A robot toy's left shin is a shell open toward the other leg. This part closes it, clamps the thigh, and catches the truck body that plugs into the shin from above. x rearward, y from the toy's centre outward, z up, in mm.

- Shin: rim at y 9, x 46.5–106, z 6.5–39.6. Two bosses, up to 5.6 across, take 2.6 × 8 tapping screws at z 23: x 53.5, ending at y 8.2, and x 90, ending at y 8.0.
- Thigh: a hollow tongue, 13 high, enters from the front at z 23. It spans y 2.3–15, ends at x 59.5 and is open toward the centre, with 1.8 mm walls. Its outer wall, y 13.2–15, has a hole round the first boss and must be pressed outward, onto a shoulder of that boss, 7 across, at y 15.
- Body: two 6 mm square studs come down at x 64 and 89, y 9.2–15.2. Barbs 0.65 proud face forward on the first and back on the second, at y 12.7–15, and hook at z 32. Their upper faces slope at 45°, so that a pull frees them.
- The other leg's space starts at y 0.
- The body is pulled off by hand, often. 60,000 a year.

Two jobs need reach and one needs spring, and all can grow from a single plate. The cover is an ABS tray with 1.8 mm walls, drawn along y, its inner face 0.4 mm off the centre.

The screw at x 53.5 runs in a tube that passes into the hollow tongue and ends on its outer wall at y 13.2. The boss it pulls on stops 0.2 mm short of the cover's seat, so tightening the screw clamps the thigh instead of closing on the boss. The second tube ends at the rim and simply shuts the shell.

Two blades, 1.0 mm thick at the tip, reach out to y 15 beside the studs, with their lower edges at z 32. A barb pushes its blade aside by about 0.6 mm, and bears on it at y 12.7, 10.5 mm from the plate. Draft makes the blade 1.3 mm thick at its root, so the strain there is about 1 %. An ABS catch worked often should stay near that; a tip 1.5 mm thick would bring the strain to roughly 1.4 %. It still takes about 2.5 N to push each blade aside.

The part in CadQuery (millimetres):

```python
"""Shin cover left. The inner half of the shin. Outward is -y here: the brief's y 9 is y = -9"""

import math
import cadquery as cq

WALL = 1.8
DRAFT = 1.0  # degrees
FINE_DRAFT = 0.6  # degrees, on deep faces and ribs
PLAY = 0.3  # between pieces that pass each other
SLIP = 0.1  # round a piece that is laid in
COVE = 0.6  # rounds the floor of a hollow
SHELL_SCREW = dict(d=2.6, length=8, head=4.9, high=2.1, pilot=2.15, clear=2.9, sink=5.4)
BOSS_D = 5.4
SINK_TUBE_D = 8.0
SPIGOT = 1.0
SINK_FLOOR = 1.8
HIP = (6.0, 23.0)
THIGH_OUTER = 15.0
KNEE = 40.4
TONGUE_HALF = 6.5
SHIN_INNER = 0.4
SHIN_SPLIT = 9.0
SHIN_FRONT = HIP[0] + KNEE + SLIP
SOLE = 102.8
SHIN_TOP = 39.6
SHIN_FOOT = 10.4
SHIN_KNEE = [(51, SHIN_TOP), (SHIN_FRONT, 36.2), (SHIN_FRONT, 11.9), (50, SHIN_FOOT)]
FOOT_SIDE = [*SHIN_KNEE, (91, SHIN_FOOT), (96.5, 6.5, 2), (106, 6.5, 1), (105.5, 11.5, 2), (SOLE, 16), (SOLE, SHIN_TOP, 1)]
SHIN_SCREWS = [(53.5, HIP[1]), (90, HIP[1])]
DECK_STUDS = {"front": (64, -1), "tail": (89, 1)}  # x, and the way that the barb faces
STUD_W = 6.0
CATCH_UNDER = 32.0
CATCH_TOP = 36.6
CATCH_T = 1.0  # at the tip; a thicker blade is strained too far
CATCH_END = 15.0


def taper(depth, degrees):
    return depth * math.tan(math.radians(degrees))


def rect(u0, u1, v0, v1, r=0):
    return [(u0, v0, r), (u1, v0, r), (u1, v1, r), (u0, v1, r)]


def outline(corners, level, inset=0, narrow=0):
    """The wire inside the corners at y = level, its sides moved in by inset and its corners rounded.

    narrow moves the sides in further, and keeps every round that the inset leaves.
    """
    normal = cq.Vector(0, -1, 0)
    points = [cq.Vector(c[0], level, c[1]) for c in corners]
    runs = []
    for k, corner in enumerate(corners):
        come = (points[k] - points[k - 1]).normalized()
        go = (points[(k + 1) % len(points)] - points[k]).normalized()
        turn = math.atan2(come.cross(go).dot(normal), come.dot(go))
        inward = normal.cross(come + go).normalized()
        tip = points[k] + inward * ((inset + narrow) / math.cos(turn / 2))
        radius = corner[2] - math.copysign(inset, turn) if len(corner) > 2 and corner[2] else 0
        if radius > 0.15:
            radius -= narrow * math.copysign(1, turn)
            reach = radius * math.tan(abs(turn) / 2)
            sag = math.copysign(radius * (1 / math.cos(turn / 2) - 1), turn)
            runs.append([tip - come * reach, tip + inward * sag, tip + go * reach])
        else:
            runs.append([tip])
    edges = []
    for before, run in zip(runs[-1:] + runs[:-1], runs):
        edges.append(cq.Edge.makeLine(before[-1], run[0]))
        if len(run) > 1:
            edges.append(cq.Edge.makeThreePointArc(*run))
    return cq.Wire.assembleEdges(edges)


def prism(corners, start, end, slope=DRAFT, inset=0, edge=0):
    """An outline carried along y from start up to end, narrowing by its draft, with the far edges rounded."""
    foot = outline(corners, start, inset)
    far = outline(corners, end, inset, taper(end - start, slope))
    body = cq.Workplane(obj=cq.Solid.makeLoft([foot, far], True))
    return body.faces(">Y").edges().fillet(edge) if edge else body


def rod(at, d, start, end, slope=DRAFT):
    """A round pin along y that narrows from start to end."""
    length = abs(end - start)
    return cq.Workplane(obj=cq.Solid.makeCone(
        d / 2, d / 2 - taper(length, slope), length,
        cq.Vector(at[0], start, at[1]), cq.Vector(0, math.copysign(1, end - start), 0),
    ))


def tongue_way(half, end):
    """The way of the thigh's tongue through the shin's front"""
    return prism(rect(SHIN_FRONT - 1, SHIN_FRONT + WALL + 0.5, HIP[1] - half, HIP[1] + half), -SHIN_SPLIT, end, FINE_DRAFT)


def deck_catch(x, way):
    """Where the blade that catches a stud stands, along x"""
    face = x + way * (STUD_W / 2 + 0.05)
    return sorted((face, face + way * CATCH_T))


cover = (
    prism(FOOT_SIDE, -SHIN_SPLIT, -SHIN_INNER, FINE_DRAFT, edge=0.5)
    .cut(prism(FOOT_SIDE, -SHIN_SPLIT, -SHIN_INNER - WALL, FINE_DRAFT, WALL, edge=COVE))
    .cut(tongue_way(TONGUE_HALF + 0.15, -SHIN_INNER - WALL))
)

# The first screw's tube reaches into the thigh's tongue, and presses its wall on the shin
for at, end in zip(SHIN_SCREWS, (WALL - THIGH_OUTER, -SHIN_SPLIT)):
    cover = (
        cover.union(rod(at, SINK_TUBE_D + 0.2, -SHIN_INNER - 1, end, FINE_DRAFT))
        .cut(rod(at, SHELL_SCREW["sink"] + 0.2, -SHIN_INNER, SPIGOT + SINK_FLOOR - SHIN_SPLIT))
        .cut(rod(at, BOSS_D + PLAY, end, SPIGOT - SHIN_SPLIT, FINE_DRAFT))
    )
cover = cover.cut(
    cq.Workplane("XZ").pushPoints(SHIN_SCREWS).circle(SHELL_SCREW["clear"] / 2).extrude(SHIN_SPLIT)
)

# Two springy blades catch the barbs of the deck's studs
for stud in DECK_STUDS.values():
    cover = cover.union(
        prism(rect(*deck_catch(*stud), CATCH_UNDER, CATCH_TOP, 0.3), -CATCH_END, -SHIN_INNER - 1, -FINE_DRAFT)
    )

result = cover
```
